- Turns the spline nut that rolls a robot's tool shaft.
- Datum: the nut's axis, its upper end at z 0.
- Nut: 43.5 mm outside, with six M4 threads, 10 mm deep, on a 33 mm circle in its upper end.
- A 20 mm shaft slides through the middle.
- Belt: HTD 3M, 15 mm wide, its middle at z 9. It comes from a flanged 20-tooth pulley, and this stage must reduce 3.6:1.
- Another pulley begins at z 26; the nut's bearing ends at z −12. Fixed legs stand 41 mm from the axis on both sides.
- 8 N m peak at up to 400 rpm, in both directions.
- 60 a year.

The ratio sets 20 × 3.6 = 72 teeth, which makes the pulley 68 mm across. With the belt's back on it the radius is 35.2 mm, so it passes the legs by almost 6 mm.

Cutting teeth singly makes no sense for 60 pieces. I turn the pulley from ready-toothed aluminium bar and cut only the holes on the mill. The toothed face is 17 mm for the 15 mm belt; it has no flanges, since those on the small pulley guide the belt.

Below the teeth a 48 mm hub reaches 3 mm over the nut's end and centres on it. Six M4 screws then carry the torque: 8/0.0165/6 = 81 N each. Their heads are sunk 9 mm, so nothing stands above the top face at z 18, 8 mm below the next pulley. The 22 mm bore clears the shaft by 1 mm all round.

The model, in CadQuery:

```python
"""Roll pulley."""

import math
import cadquery as cq


def polar(radius, angle, centre=(0, 0)):
    return (centre[0] + radius * math.cos(math.radians(angle)), centre[1] + radius * math.sin(math.radians(angle)))


CLEAR = {3: 3.4, 4: 4.5, 5: 5.5, 6: 6.6, 8: 9, 10: 11}
COUNTERBORE = {3: 6.2, 4: 7.6, 5: 9.5, 6: 11, 8: 14.5}
SHAFT_D = 20
NUT_D = 43.5
NUT_PULLEY_CIRCLE = 33
BELT_PITCH = 3
PITCH_LINE = 0.38
GROOVE_D = 1.9
GROOVE_SINK = 0.3
TIP_R = 0.3
BELTS = {"J4 second": (20, 72, 351, 15)}  # teeth, teeth, length, width
J4_PULLEY_Z, PULLEY_RECESS = (43, 64), 3


def pulley_radius(teeth):
    return teeth * BELT_PITCH / math.pi / 2 - PITCH_LINE


def tooth_form(teeth, z):
    """HTD 3M: round grooves that flare to rounded tips."""
    radius = pulley_radius(teeth)
    groove_r = radius - GROOVE_SINK  # circle of the groove centres
    tip_r = radius - TIP_R  # circle of the tip rounding centres
    reach = GROOVE_D / 2 + TIP_R
    # angle from a groove's centre to the centre of its tip rounding
    a = math.degrees(math.acos((groove_r**2 + tip_r**2 - reach**2) / (2 * groove_r * tip_r)))
    gx, gy = polar(tip_r, a)
    flank = math.degrees(math.atan2(-gy, groove_r - gx))  # from the rounding's centre to the groove's
    middle = (a + flank) / 2
    pitch = 360 / teeth

    form = cq.Workplane("XY", origin=(0, 0, z)).moveTo(*polar(radius, -a))
    for k in range(teeth):
        t = k * pitch
        before, after = polar(tip_r, t - a), polar(tip_r, t + a)
        form = (
            form.threePointArc(polar(TIP_R, t - middle, before), polar(TIP_R, t - flank, before))
            .threePointArc(polar(groove_r - GROOVE_D / 2, t), polar(TIP_R, t + flank, after))
            .threePointArc(polar(TIP_R, t + middle, after), polar(radius, t + a))
            .threePointArc(polar(radius, t + pitch / 2), polar(radius, t + pitch - a))
        )
    return form.close()


NUT_PULLEYS = {"J4": (BELTS["J4 second"][1], J4_PULLEY_Z[1] - J4_PULLEY_Z[0], 17)}  # teeth, height, face
PULLEY_HUB_D, PULLEY_SEAT = 48, 12


def make_nut_pulley(axis):
    """z = 0 is the hub's open end, 3 below the brief's datum: the nut's upper end seats at z = 3."""
    teeth, high, face = NUT_PULLEYS[axis]
    toothed = tooth_form(teeth, high - face).extrude(face)
    return (
        cq.Workplane("XY")
        .circle(PULLEY_HUB_D / 2)
        .extrude(high - face)
        .union(toothed)
        .faces("<Z")
        .workplane(origin=(0, 0, 0))
        .circle(NUT_D / 2)
        .cutBlind(-PULLEY_RECESS)
        .faces("<Z")
        .edges(cq.selectors.RadiusNthSelector(0))
        .chamfer(0.3)
        .faces(">Z")
        .workplane(origin=(0, 0, 0))
        .hole(SHAFT_D + 2)
        .faces(">Z")
        .workplane(origin=(0, 0, 0))
        .polarArray(NUT_PULLEY_CIRCLE / 2, 0, 360, 6)
        .cboreHole(CLEAR[4], COUNTERBORE[4], high - PULLEY_SEAT)
    )


result = make_nut_pulley("J4")
```
